One gear is to drive two flat bars in opposite directions, at least 15 mm each in a quarter turn. All sizes count from its axis. The bars run on opposite sides, inner faces at 9.7 mm, 3.04 mm thick. Each has three slots, 3.2 mm long and 6.4 high, 6.28 mm apart; when the lock is shut they lie 1.57, 7.85 and 14.14 mm past the axis. It must not be possible to fit a bar one slot out.

The gear slips onto a 10 mm square spindle (10.1 at most, corners rounded 1.9). It turns in a 16.2 mm round recess, 3.2 mm deep, at the bottom of a case 12.5 mm deep inside with the recess included, and the bars' slots are centred on that 12.5 mm; round the teeth the case is open to 13 mm radius. Normal torque is 3 N m, and 12.6 N m if someone forces a jammed rod. Quantity: 60,000 a year.

The slots' spacing, 6.28 mm, is 36° on a 10 mm pitch radius, and a quarter turn then moves each bar 15.7 mm. Only six teeth are needed, three facing each bar. Three teeth for three slots leave one way to mesh, and the toothless gaps between the groups let the bars slide in at assembly.

Teeth are 3 mm thick at the pitch circle, for 0.2 mm of play, and 5.4 mm wide. Their tips at 12.4 mm radius reach 2.7 mm into the bar without coming out behind it. Involute flanks bear on the slots' square sides, and 0.4 mm fillets ease the roots.

A hub 15.8 mm across and 12.1 mm long runs in the recess with 0.4 mm of end play. It leaves 1.5 mm of wall at the corners of the 10.15 mm square bore.

All walls are straight, so the part is pressed and sintered in steel with teeth and bore finished, then hardened.

CAD program (CadQuery, mm):

```python
"""Pinion. Involute teeth on the pitch circle, which bear on the square flanks of the bars' slots; the bars slide in and out past its two gaps."""

import cadquery as cq
from math import acos, cos, hypot, sin, tan

TURN = 90
SQUARE = 10
CASE_DEPTH = 13.5
CASE_FLOOR = 1
PINION_HUB = 15.8
MODULE, TEETH, ROOT_R, TIP_R, TOOTH_T, FACE_W = 2, 10, 9.4, 12.4, 3, 5.4
MESH = [TURN / 2 + k * 360 / TEETH for k in (-1, 0, 1)]  # three teeth and three slots a bar, so that they mesh only one way
PITCH_R = MODULE * TEETH / 2

length = CASE_DEPTH - CASE_FLOOR - 0.4


def flank(r, side):
    roll = acos(PITCH_R / max(r, PITCH_R))
    angle = TOOTH_T / 2 / PITCH_R - tan(roll) + roll
    return side * r * sin(angle), r * cos(angle)


radii = [PITCH_R + (TIP_R - PITCH_R) * (k / 4) ** 2 for k in range(5)]
tooth = (
    cq.Workplane("XY")
    .moveTo(*flank(ROOT_R - 1, -1))
    .lineTo(*flank(PITCH_R, -1))
    .spline([flank(r, -1) for r in radii[1:]], includeCurrent=True)
    .lineTo(*flank(TIP_R, 1))
    .spline([flank(r, 1) for r in radii[-2::-1]], includeCurrent=True)
    .lineTo(*flank(ROOT_R - 1, 1))
    .close()
    .extrude(FACE_W / 2)
)

wheel = (
    cq.Workplane("XY")
    .circle(ROOT_R)
    .extrude(FACE_W / 2)
    .rotate((0, 0, 0), (0, 0, 1), 90 - MESH[1])
)
for side in (0, 180):
    for a in MESH:
        wheel = wheel.union(tooth.rotate((0, 0, 0), (0, 0, 1), side - a))
wheel = (
    wheel.edges("|Z")
    .filter(lambda e: hypot(e.Center().x, e.Center().y) < ROOT_R + 0.1)
    .fillet(0.4)
    .mirror("XY", union=True)
)

hub = cq.Workplane("XY").cylinder(length, PINION_HUB / 2)
bore = (
    cq.Workplane("XY")
    .box(SQUARE + 0.15, SQUARE + 0.15, 2 * length)
    .edges("|Z")
    .fillet(1.9)
)

result = wheel.union(hub).cut(bore)
```
